It sheds about 50 W from a 40 x 40 mm Peltier module on its top and is the floor of a removable shaker block. Datum: block axis, underside of the plate.

- Four posts carry it at (±59, ±45) with 6 mm spigots, 7.1 mm at (59, 45), all 4.5 mm high. The cover's flange rests on it 5 mm above the posts' shoulders.
- Module screws at (±27, ±17) in 4.8 mm bushes with 7 mm heads below; cover bosses, 5.7 mm, at (±27, ±50) with 7 mm washers below.
- Leads pass at x = -41.5, y = -23, -9.5, 0 and 9.5.
- A circuit board hangs below on M3 at (-58, ±32.5); its pins need x < -52, |y| < 27 open.
- An 80 mm fan blows up from below. The casing starts 11 mm down, and the block circles over it.
- The cover's skirt is 144 x 121 mm inside; air leaves there.
- Stay below 75 °C in a 25 °C room.
- 2,000 a year.

Plate and fins share one section, so they are extruded together in 6063, sawn to 112 mm, then faced for the module, drilled and anodised. The plate is 130 mm wide and 5 mm thick, as posts and cover require, and leaves at least 4.5 mm to the skirt for the air.

Fifteen fins, 1.5 mm thick and 10 mm high, stand at 4.5 mm pitch. They span 73.5 mm, about as wide as the fan blows, and clear the casing by 1 mm. Their sides give 15 x 2 x 10 x 112 = 33,600 mm². At an assumed 40 W/m²K, 50 W raises them by 37 K, to 62 °C; that is to be tested.

At x = ±27 a fin is left out. The 7.5 mm gap takes the 7 mm bushes and washers with no milling. A notch 56 mm long in one edge opens the whole field that the board's pins need. Its corners have a radius of 2 mm, since 5 mm would leave up to 1 mm of plate in two corners of the field. The spigot holes have 0.4 mm of play, and the fourth is larger, so the block fits one way round.

The model, in OpenSCAD:

```openscad
// Heat sink. z = 0 is the root of the fins.

$fn = 96;

POSTS = [for (a = [-1, 1], b = [-1, 1]) [a * 59, b * 45]];
SPIGOT = [6, 5];
KEY_SPIGOT = [7.1, 6.6];
SPIGOT_PLAY = 0.4;
COLUMN = 27;
ROW = 17;
SINK = [130, 112];
SINK_T = 5;
FIN_T = 1.5;
FIN_H = 10;
FIN_PITCH = 4.5;
FINS = [for (k = [-8:8]) if (abs(k * FIN_PITCH) != COLUMN) k * FIN_PITCH];  // as wide as the fan blows; two wide gaps take the screws
NOTCH_X = -51.5;  // the notch's inner edge; it makes room for the circuit board's pins
NOTCH_HALF_W = 28;
NOTCH_R = 2;  // over 2.5 it would leave plate in the corners of the pins' field
STACK_SCREWS = [for (a = [-1, 1], b = [-1, 1]) [a * COLUMN, b * ROW]];
COVER_SCREWS = [for (a = [-1, 1], b = [-1, 1]) [a * COLUMN, b * 50]];
LEADS_X = -41.5;
HEATER_Y = -23;
CUT_OUT_Y = -9.5;
SENSOR_Y = 0;
PELTIER_Y = 9.5;
SINK_HOLES = [
    [STACK_SCREWS, 5],
    [COVER_SCREWS, 6.2],
    [[for (i = [0:2]) POSTS[i]], SPIGOT[0] + SPIGOT_PLAY],
    [[POSTS[3]], KEY_SPIGOT[0] + SPIGOT_PLAY],
    [[for (y = [HEATER_Y, CUT_OUT_Y, SENSOR_Y, PELTIER_Y]) [LEADS_X, y]], 3.4]
];
TERMINAL_SCREWS = [[-58, 32.5], [-58, -32.5]];
eps = 0.01;

module sink_section() {
    translate([-SINK[0] / 2, 0])
        square([SINK[0], SINK_T]);
    for (x = FINS)
        translate([x - FIN_T / 2, -FIN_H])
            square([FIN_T, FIN_H + eps]);
}

module notch() {
    translate([NOTCH_X - 50, -NOTCH_HALF_W])
        offset(r = NOTCH_R) offset(delta = -NOTCH_R)
            square([50, 2 * NOTCH_HALF_W]);
}

difference() {
    rotate([90, 0, 0])
        linear_extrude(height = SINK[1], center = true)
            sink_section();
    linear_extrude(height = 2 * FIN_H, center = true) {
        notch();
        for (holes = concat(SINK_HOLES, [[TERMINAL_SCREWS, 3]]))
            for (place = holes[0])
                translate(place)
                    circle(d = holes[1]);
    }
}
```
